- Job: the bright ring that finishes the top edge of a round floor robot's rear half, and sets off its white body.
- Datum: the body's centre on the floor, X forward, Z up; sizes in mm.
- It stands on an ABS frame, whose flat top lies at Z 76.5 out to radius 169.5. The frame's shoulder then falls to radius 173.1 at Z 69, and 173.2 at Z 67.
- Below, the body's side ends at Z 67 with an outer radius of 175; the ring continues it flush.
- Inside lies a top panel of radius 156.5, with its top at Z 79.8.
- A dust bin slides out rearward beneath, with its top at Z 66.5.
- In front, a moving rim ends at X −6 and travels 3.5 back.
- Keep below Z 82.
- Knocks from furniture, indoors. 50,000 a year.

The ring is only a skin over the frame's shoulder, so I mould it in ABS, which welds to the ABS frame. It is then sprayed silver, with the weld land masked.

The section is a hook. A 1.5 mm outer wall drops from Z 80 to Z 67 and clears the frame by 0.3 mm at its foot. A 2.3 mm roof runs inward to a lip 1.8 mm wide, which stands on the frame at Z 76.5 and takes the weld. The outer wall leans 0.6 mm over its height, which gives it draft. An 8 mm radius outside and 6.4 mm inside keep the corner from becoming a thick lump.

The front ends stop at X −10. The moving rim comes back to X −9.5, so 0.5 mm stays open. The inner edge slopes down to Z 77.9, towards the panel.

CAD program (build123d, mm):

```python
"""Rear rim."""

from build123d import *

DRAFT = 1
BODY_R, HEIGHT = 175, 80
RIM_Z = 67
SEAM_X = -10  # front edge of the fixed shell
FRAME_TOP = 76.5


def rect(x0, x1, y0, y1, corner=0):
    with BuildSketch() as sketch:
        with Locations(((x0 + x1) / 2, (y0 + y1) / 2)):
            size = abs(x1 - x0), abs(y1 - y0)
            RectangleRounded(*size, corner) if corner else Rectangle(*size)
    return sketch.face()


def outline(*points):
    """A closed sketch through corners (u, v); a corner (u, v, r) is rounded to r."""
    with BuildSketch() as sketch:
        area = sum(a[0] * b[1] - a[1] * b[0] for a, b in zip(points, points[1:] + points[:1]))
        Polygon(*[p[:2] for p in (points if area > 0 else points[::-1])], align=None)
        for u, v, *radius in points:
            if radius:
                fillet(sketch.vertices().sort_by_distance((u, v, 0))[0], radius[0])
    return sketch.face()


def prism(sketch, z0, z1, draft=DRAFT, on=Plane.XY):
    """The sketch extruded from z0 to z1 above a plane; it narrows by the draft on its way."""
    solids = []
    for face in sketch if isinstance(sketch, list) else [sketch]:
        solid = Solid.extrude(Pos(0, 0, z0) * face, (0, 0, z1 - z0))
        if draft:
            flanks = [f for f in solid.faces() if abs(f.normal_at().Z) < 0.5]
            solid = solid.draft(flanks, Plane((0, 0, z0), z_dir=(0, 0, z1 - z0)), draft)
        solids.append(on * solid)
    return solids


def lathe(profile, at=(0, 0), start=0, end=360):
    """A profile in (radius, z) revolved about an upright axis."""
    return Pos(*at) * Rot(0, 0, start) * Solid.revolve(Plane.XZ * profile, end - start, Axis.Z)


def trim(solids):
    add(solids, mode=Mode.INTERSECT)


x0 = -200
x1 = SEAM_X
lip_z = FRAME_TOP

section = outline((BODY_R, RIM_Z), (174.4, HEIGHT, 8), (164.5, HEIGHT, 2), (161, 77.9), (161, lip_z), (162.8, lip_z), (164.6, 77.7), (172.9, 77.7, 6.4), (173.5, RIM_Z))
with BuildPart() as part:
    add(lathe(section, start=-100 if x1 > 0 else 80, end=100 if x1 > 0 else 280))
    trim(prism(rect(x0, x1, -200, 200), RIM_Z, HEIGHT + 1)[0])

result = part.part
```
